Two of these hold a board on an easel, one on each front leg, so we need 60,000 a year. One shape must fit both legs, which lean 17° in opposite directions.

The datum is the centre of a 7 mm hole on the leg's front face. The hole runs front to back through the 25 mm square tube, whose thin wall must not be crushed. Four such holes, 160 mm apart, give the height settings. Users change them by hand, without tools.

Boards are up to 75 mm thick and weigh 10 kg across the pair. Other parts on the leg stand 6 mm ahead of its face, so the board must stand level from there forward and must not slide off the front. A hand may press on the front edge with 60 N. When the easel is folded, the rear leg passes 25 mm from this leg's centre line.

One strip of 3 mm S355 forms saddle, shelf and lip. It is pressed and tapped, tumbled and powder coated with the thread masked. Being symmetrical, it fits either leg.

The shelf is 21 mm above the hole. Its flat runs from 6 to 94 mm ahead of the leg, ample for a 75 mm board, and a 23 mm lip with rounded corners closes it.

The saddle lies on the leg's front, with cheeks reaching 20 mm back along its sides. They are 27 mm apart and stop the hook turning after about 4°. Outside they reach 16.5 mm from the leg's centre line, clear of the rear leg.

The hole is tapped M6, so a screw stays fixed in it; only a nut and washer come off behind the leg.

Reliefs above the cheeks narrow the neck to 19 mm. There 60 N on the lip gives 60 × 97 / 28.5 = 204 MPa, too near S235's yield.

CAD program (FreeCAD, mm):

```python
"""Hook."""

import FreeCAD as App
import Part
from FreeCAD import Vector

TUBE = 25
HOOK_W, HOOK_T, HOOK_R, HOOK_REACH = 25, 3, 3, 100
SHELF_Z, LIP_H, LIP_R = 21, 23, 12
SADDLE_LOW, SADDLE_HIGH, CHEEK_L, CHEEK_R = -14, 9, 20, 3
SADDLE_IN = TUBE / 2 + 1
NOTCH_X, NOTCH_H, NOTCH_R = 9.5, 3.5, 1  # relief above the cheeks
HOOK_SCREW_D = 6

outer_r = HOOK_R + HOOK_T
shelf_low, lip_in = SHELF_Z - HOOK_T, HOOK_T - HOOK_REACH


def edges_at(shape, points):
    """Edges that have their middle at one of the points."""
    return [e for e in shape.Edges
            if any(e.CenterOfMass.distanceToPoint(p) < 0.01 for p in points)]


# tab, shelf and lip
profile = [
    (0, SADDLE_HIGH),
    (0, SHELF_Z),
    (lip_in, SHELF_Z),
    (lip_in, SHELF_Z + LIP_H),
    (-HOOK_REACH, SHELF_Z + LIP_H),
    (-HOOK_REACH, shelf_low),
    (-HOOK_T, shelf_low),
    (-HOOK_T, SADDLE_HIGH),
]
points = [Vector(-HOOK_W / 2, y, z) for y, z in profile]
hook = Part.Face(Part.makePolygon(points + points[:1])).extrude(Vector(HOOK_W, 0, 0))
outer_bends = [Vector(0, 0, SHELF_Z), Vector(0, -HOOK_REACH, shelf_low)]
hook = hook.makeFillet(outer_r, edges_at(hook, outer_bends))
inner_bends = [Vector(0, -HOOK_T, shelf_low), Vector(0, lip_in, SHELF_Z)]
hook = hook.makeFillet(HOOK_R, edges_at(hook, inner_bends))
lip_corners = [Vector(x, HOOK_T / 2 - HOOK_REACH, SHELF_Z + LIP_H)
               for x in (-HOOK_W / 2, HOOK_W / 2)]
hook = hook.makeFillet(LIP_R, edges_at(hook, lip_corners))

# saddle round the leg
saddle_h = SADDLE_HIGH - SADDLE_LOW
saddle_mid = (SADDLE_HIGH + SADDLE_LOW) / 2
saddle_out = SADDLE_IN + HOOK_T

leg_space = Part.makeBox(2 * SADDLE_IN, CHEEK_L, saddle_h,
                         Vector(-SADDLE_IN, 0, SADDLE_LOW))
corners = [Vector(x, 0, saddle_mid) for x in (-SADDLE_IN, SADDLE_IN)]
leg_space = leg_space.makeFillet(HOOK_R, edges_at(leg_space, corners))

saddle = Part.makeBox(2 * saddle_out, CHEEK_L + HOOK_T, saddle_h,
                      Vector(-saddle_out, -HOOK_T, SADDLE_LOW))
corners = [Vector(x, -HOOK_T, saddle_mid) for x in (-saddle_out, saddle_out)]
saddle = saddle.makeFillet(outer_r, edges_at(saddle, corners))
saddle = saddle.cut(leg_space)
cheek_x = SADDLE_IN + HOOK_T / 2
corners = [Vector(x, CHEEK_L, z)
           for x in (-cheek_x, cheek_x) for z in (SADDLE_LOW, SADDLE_HIGH)]
saddle = saddle.makeFillet(CHEEK_R, edges_at(saddle, corners))

notch = Part.makeBox(HOOK_W, HOOK_T, NOTCH_H, Vector(NOTCH_X, -HOOK_T, SADDLE_HIGH))
corners = [Vector(NOTCH_X, -HOOK_T / 2, z) for z in (SADDLE_HIGH, SADDLE_HIGH + NOTCH_H)]
notch = notch.makeFillet(NOTCH_R, edges_at(notch, corners))
other_notch = notch.mirror(Vector(0, 0, 0), Vector(1, 0, 0))

# tapped M6: the screw stays tight in it, as a stud
screw_hole = Part.makeCylinder(HOOK_SCREW_D / 2, HOOK_T, Vector(0, 0, 0), Vector(0, -1, 0))

result = hook.fuse(saddle).cut(notch).cut(other_notch).cut(screw_hole).removeSplitter()
Part.show(result)
```
